This cover closes the front and both sides of a medical cart's column, round a steel frame with electronics.
- Datum: x forward from the column's upright axis, z up from the floor.
- Below, it stands on a deck at z = 226, which is open inside y = ±158.5 and behind x = 121.5. Above lies a flange at z = 758, whose outline it continues: 324 mm wide, front at x = 125, front corners of 80 mm radius.
- Inside, it must slip past a top plate 315 mm wide that reaches x = 120.5.
- A rear cover of the same width begins at x = −250.75.
- The frame's four posts, 50 mm square, stand at x = 45 and −223, with their outer faces at y = ±110. On the left a tray with its screw heads reaches y = 118, from z = 300 to 700.
- Two brackets offer flat faces, 60 x 14 mm, at y = ±159, x = −215, z = 723 to 737. Each hangs on a screw driven from below, which must stay within a hand's reach from behind, past the cover's rear edge.
- It comes on from the front, after the frame is complete.
- Knocks from feet and beds, disinfectant, fire-retardant material.
- 160 a year, with little money for tools.

The shape bends in one direction only, so it needs no mould. I cut a flat blank of fire-retardant ABS, about 999 x 531.5 mm, and bend it hot over a form into a U. The form is the only special tool.

The sheet is 3 mm thick. That puts the inner faces at y = ±159, flat against the two brackets, where they can be bonded, and leaves 1.5 mm beside the top plate as the cover slides on. The two front corners take the flange's 80 mm radius.

The height stops 0.5 mm short of the flange, so the cover carries none of what rests above. Its rear edges end at x = −249.25, which leaves a 1.5 mm seam to the rear cover. There are no holes in it: nothing catches dirt, and no screw shows on the side that faces the patient.

The plain sheet alone doesn't withstand knocks: below the brackets nothing holds its sides. Reckoned as a strip 294 mm long and as wide, held at the front corner, a lower rear corner of it gives way by about 55 mm under 10 N; after 3.5 mm it has left the deck, and the seam gapes. So each side has two strips of the same ABS, 10 mm thick, bonded on edge inside. One runs along the foot, 2 mm above the deck, from x = −245 to 45, and is 48 mm deep, so that it meets the posts after 1 mm. The other stands on it at the rear edge, 38 mm deep, so that it passes the tray's screw heads by 3 mm, and ends at z = 640; any higher, it would bar the way to the bracket's screw. The 83 mm of plain sheet left under the bracket, reckoned as a strip as wide as it is long and held at both ends, give way by about 1.1 mm under 10 N. A harder knock ends after 11 mm at most, where the upright strip meets the post.

CAD program (build123d, mm):

```python
"""Front cover."""

import math
from types import SimpleNamespace as Sizes
from build123d import *

def both(half):
    return (-half, half)


BASE = Sizes(front=290, rear=-430, half=211, corner=80, skirt=(126, 173), deck=226)
COLUMN = Sizes(front=125, rear=-365, half=162, corners=(80, 45), seam=-250, waist=470, top=757.5, wall=3)
STRIP = Sizes(x=(-245, 45), z=(228, 640), thick=10, foot=48, edge=38)  # bonded inside each side; foot and edge: how deep they stand along the foot and up the rear edge
CUT = Mode.SUBTRACT
UP = (0, 0, 1)


def slab(x, y, z, r=0, mode=Mode.ADD, at=Location()):
    """A block between the given limits, with corners of radius r about Z."""
    with BuildSketch(Plane(at * Pos(sum(x) / 2, sum(y) / 2, min(z))), mode=Mode.PRIVATE) as plan:
        RectangleRounded(abs(x[1] - x[0]), abs(y[1] - y[0]), r) if r else Rectangle(abs(x[1] - x[0]), abs(y[1] - y[0]))
    extrude(plan.sketch, abs(z[1] - z[0]), mode=mode)


def outline(corners, z=0):
    """A face through corners (x, y, radius), counter-clockwise."""
    face = Face(Wire.make_polygon([(x, y, z) for x, y, _ in corners]))
    for x, y, r in corners:
        if r:
            face = face.fillet_2d(r, [face.vertices().sort_by_distance((x, y, z))[0]])
    return face


def inset(corners, by, edges=None):
    """The corners of the outline that runs this much inside; edges moves each edge by a further amount, and leaves the radii."""
    pts, out = [Vector(x, y) for x, y, _ in corners], []
    moves = [by + more for more in edges or [0] * len(pts)]
    for a, b, c, (_, _, r), before, after in zip(pts[-1:] + pts, pts, pts[1:] + pts[:1], corners, moves[-1:] + moves, moves):
        u, v = (b - a).normalized(), (c - b).normalized()
        p = b + (v * before - u * after) / u.cross(v).Z
        out.append((p.X, p.Y, r and max(r - math.copysign(1, u.cross(v).Z) * by, 0.5)))
    return out


def oblong(x, half, r, r_rear=None):
    r_rear = r if r_rear is None else r_rear
    return [(x[0], -half, r_rear), (x[1], -half, r), (x[1], half, r), (x[0], half, r_rear)]


def plate(corners, z, mode=Mode.ADD):
    extrude(outline(corners, z[0]), z[1] - z[0], dir=UP, mode=mode)


COLUMN_PLAN = oblong((COLUMN.rear, COLUMN.front), COLUMN.half, *COLUMN.corners)


def column_wall(x, z=(BASE.deck, COLUMN.top)):
    plate(COLUMN_PLAN, z)
    plate(inset(COLUMN_PLAN, COLUMN.wall), z, CUT)
    slab(x, both(COLUMN.half + 1), z, mode=Mode.INTERSECT)


with BuildPart() as cover:
    column_wall((COLUMN.seam + 0.75, COLUMN.front + 1))
    for side in (-1, 1):
        face, low = COLUMN.half - COLUMN.wall, STRIP.z[0] + STRIP.thick
        slab(STRIP.x, (side * (face - STRIP.foot), side * face), (STRIP.z[0], low))  # bears on the frame's posts
        slab((STRIP.x[0], STRIP.x[0] + STRIP.thick), (side * (face - STRIP.edge), side * face), (low, STRIP.z[1]))

result = cover.part
```
